A gripper jaw turns through 22° on this pin, millions of times, and the pin turns with it. Heights are from the housing's underside.
- The housing is 82 mm thick. The jaw fills the middle 28 mm.
- Two PTFE-lined bushes, 16 mm inside, lie at heights 6.7 to 26.7 and 55.3 to 75.3.
- Below the lower bush the hole is 18 mm wide. Above the upper one it is 16.25 mm, so the pin goes in and out from below.
- An M8 set screw with a 120° cone point comes through the jaw at height 41. It must fix the pin lengthwise at any angle of turn.
- At the top, an M4 screw clamps a switch flag that has to clear the housing.
- Nothing may stand out at the underside, which can be a mounting face.
- The jaw loads the pin with up to 10.9 kN and 40 N m of tilt.
- Yearly need: 600.

Long running in lined bushes asks for a hard, fine surface over a tough core. The pin is turned from 16MnCr5, case-hardened up to the thread, and ground to 15.96 mm.

A V-groove all round takes the set screw's cone, so the pin needs no clocking. The groove leaves a 13 mm neck. With 10.9 kN spread over the jaw and carried by the bushes, bending there is at most about 430 MPa, within what the core bears.

The head, 17.6 mm across, stops on the lower bush as the pin is pushed in. The cone then draws it 0.3 mm clear, so the head does not rub. A relief 2 mm wide behind the head gives the grinding wheel its run-out.

At 82.5 mm long, the pin ends 0.5 mm inside the underside and stands 1 mm out at the top, which lifts the flag off the housing. The top has a 1.5 mm chamfer to enter the bushes, and an M4 thread 7 mm long.

The model, in CadQuery:

```python
"""Pivot pin, head down. Z runs up from the head's end, which lies 0.5 mm above the housing's underside."""

import math
import cadquery as cq

G18 = 9.728  # ISO 228 G1/8
THREADS = {2.5: (0.45, 2.05), 4: (0.7, 3.3), 5: (0.8, 4.2), 6: (1, 5), 8: (1.25, 6.8), 10: (1.5, 8.5), 12: (1.75, 10.2), G18: (0.907, 8.8)}  # pitch, tap drill
DRILL_POINT = 140
MOUTH = 0.4  # lead-in chamfer
THICK = 82
SLOT = 28
PIVOT_D = 16
PIVOT_BUSH_L = 20
PIVOT_BUSH_SINK = 0.3
PIVOT_BUSH_END = SLOT / 2 + PIVOT_BUSH_SINK + PIVOT_BUSH_L  # from the middle of the slot
PIN_PLAY, PIN_PROUD, PIN_SHORT, PIN_CHAMFER, PIN_THREAD = 0.04, 1, 0.5, 1.5, (4, 7, 9.5)
PIN_L = THICK + PIN_PROUD - PIN_SHORT
PIN_HEAD_D, PIN_HEAD_GAP, PIN_RELIEF_D, PIN_RELIEF_W = 17.6, 0.3, 15.4, 2  # the head stops on the lower bush, and the set screw draws it clear
PIN_HEAD_H = THICK / 2 - PIVOT_BUSH_END - PIN_HEAD_GAP - PIN_SHORT
CONE_ANGLE = 120
CONE_APEX = 6.4
GROOVE_R = 0.8
FACE = THICK / 2


def tan(degrees):
    return math.tan(math.radians(degrees))


r, head, relief, middle = (PIVOT_D - PIN_PLAY) / 2, PIN_HEAD_D / 2, PIN_RELIEF_D / 2, FACE - PIN_SHORT
flank = (r - CONE_APEX) * tan(CONE_ANGLE / 2)

# the groove's rounded bottom: where the arc meets the flanks, and its deepest point
half_angle = math.radians(CONE_ANGLE / 2)
arc_x = CONE_APEX + GROOVE_R / math.tan(half_angle) * math.cos(half_angle)
arc_z = GROOVE_R * math.cos(half_angle)
arc_bottom = CONE_APEX + GROOVE_R / math.sin(half_angle) - GROOVE_R

pin = (
    cq.Workplane("XZ")
    .moveTo(0, 0)  # head, relief and groove
    .lineTo(head - MOUTH, 0)
    .lineTo(head, MOUTH)
    .lineTo(head, PIN_HEAD_H)
    .lineTo(relief, PIN_HEAD_H)
    .lineTo(relief, PIN_HEAD_H + PIN_RELIEF_W)
    .lineTo(r, PIN_HEAD_H + PIN_RELIEF_W)
    .lineTo(r, middle - flank)
    .lineTo(arc_x, middle - arc_z)
    .threePointArc((arc_bottom, middle), (arc_x, middle + arc_z))
    .lineTo(r, middle + flank)
    .lineTo(r, PIN_L - PIN_CHAMFER)
    .lineTo(r - PIN_CHAMFER, PIN_L)
    .lineTo(0, PIN_L)
    .close()
    .revolve(360, (0, 0), (0, 1))
)

# tapped hole: a chamfered mouth, the thread, the tap drill and its point
size, length, drilled = PIN_THREAD
drill = THREADS[size][1]
tapped = (
    cq.Workplane("XZ", origin=(0, 0, PIN_L))
    .polyline([
        (0, 0), (size / 2 + MOUTH, 0), (size / 2, -MOUTH), (size / 2, -length),
        (drill / 2, -length), (drill / 2, -drilled),
        (0, -drilled - drill / 2 / tan(DRILL_POINT / 2)),
    ])
    .close()
    .revolve(360, (0, 0), (0, 1))
)

result = pin.cut(tapped)
```
